The driven wheel of a pallet truck runs on a stub shaft beside its gear housing, and this part holds the shaft's bearings and closes the housing's oil bath. Measure from the housing's face toward the wheel. The face has a 142 mm bore, 4 mm deep, and six M8 threads on a 158 mm circle. Two taper bearings, 25 x 52 x 16.25 mm, lie back to back from -2 to 14.25 mm and from 30.75 to 47 mm; a 35 x 52 x 7 mm shaft seal follows from 48 to 55 mm. The shaft's flange turns at 56.5 mm. The wheel's hollow hub, 178 mm inside, turns round all this from 3.5 mm on. The wheel carries 7 kN in its middle plane, at 41 mm, and drives with up to 3.3 kN. 200 are made a year.

Everything here is round, and bearing seats and pilot must share one axis, so the part is turned from C45 bar and then drilled.

A flange 172 mm across and 10 mm thick bolts to the housing and clears the hub by 3 mm all round. A 3 mm pilot of 141.95 mm centres it. From the flange a cone leads into a 70 mm sleeve that reaches into the wheel, so the outer bearing lies right under the tyre's middle and the load has hardly any overhang.

The seats are bored to 51.98 mm to grip the bearings' outer rings. Between them stands a rib of 44 mm bore, 16.5 mm wide, and each outer ring rests against one side of it. The outer seat simply runs on to the sleeve's end and takes the seal too, which has the same outside diameter. Because of the rib the seats are bored from opposite ends, in two chuckings, so the second must be trued to the first.

The part in FreeCAD (millimetres):

```python
"""Bearing carrier. z runs along the axle, from the wheel's middle plane toward the gear housing, whose face lies at z = 41. The flange closes the housing, on liquid gasket. The outer cup's bore also takes the seal."""

import math
import FreeCAD as App
import Part
from FreeCAD import Vector

CLEAR = {3: 3.4, 4: 4.5, 5: 5.5, 6: 6.6, 8: 9, 10: 11, 12: 13.5}
PLAY = 0.05
LEAD_IN = 0.5
RING_FIT = 0.02  # the middle of N7, off a seat that grips a bearing's outer ring
TAPERS = {30203: (17, 40, 13.25, 12, 11), 30205: (25, 52, 16.25, 15, 13)}  # ISO 355: bore, outside, width, cone, cup
_, AXLE_SEAT_D, AXLE_BEARING_T, _, _ = TAPERS[30205]
CASE_FACE = 41
CARRIER_PILOT = 142
CARRIER_PCD = 158
CARRIER_T = 10
CARRIER_R = 86
CARRIER_NOSE = -14.5
PILOT_H = 3
OUTER_CONE, INNER_CONE = -6, 43  # the backs of the wheel's two bearings
CUP_SEATS = (OUTER_CONE + AXLE_BEARING_T, INNER_CONE - AXLE_BEARING_T)


def polar(r, angle):
    return r * math.cos(math.radians(angle)), r * math.sin(math.radians(angle))


def circle_of(pcd, count, first=0.0):
    return [polar(pcd / 2, first + k * 360 / count) for k in range(count)]


def holes(spots, d, start, end):
    return [Part.makeCylinder(d / 2, end - start, Vector(x, y, start)) for x, y in spots]


def turned(profile):
    """A half section (r, z), revolved about the z axis."""
    points = [Vector(r, 0, z) for r, z in profile]
    face = Part.Face(Part.makePolygon(points + points[:1]))
    return face.revolve(Vector(0, 0, 0), Vector(0, 0, 1), 360)


seat, end, pilot, (outer, inner) = (AXLE_SEAT_D - RING_FIT) / 2, CASE_FACE + PILOT_H, (CARRIER_PILOT - PLAY) / 2, CUP_SEATS
carrier = turned([(seat + LEAD_IN, CARRIER_NOSE), (34, CARRIER_NOSE), (35, CARRIER_NOSE + 1), (35, 15), (48, CASE_FACE - CARRIER_T), (CARRIER_R, CASE_FACE - CARRIER_T), (CARRIER_R, CASE_FACE),
                  (pilot, CASE_FACE), (pilot, end - LEAD_IN), (pilot - LEAD_IN, end), (seat + LEAD_IN, end), (seat, end - LEAD_IN), (seat, inner), (22, inner),
                  (22, outer), (seat, outer), (seat, CARRIER_NOSE + LEAD_IN)])
carrier = carrier.cut(holes(circle_of(CARRIER_PCD, 6), CLEAR[8], CASE_FACE - CARRIER_T, CASE_FACE))

result = carrier
Part.show(result)
```
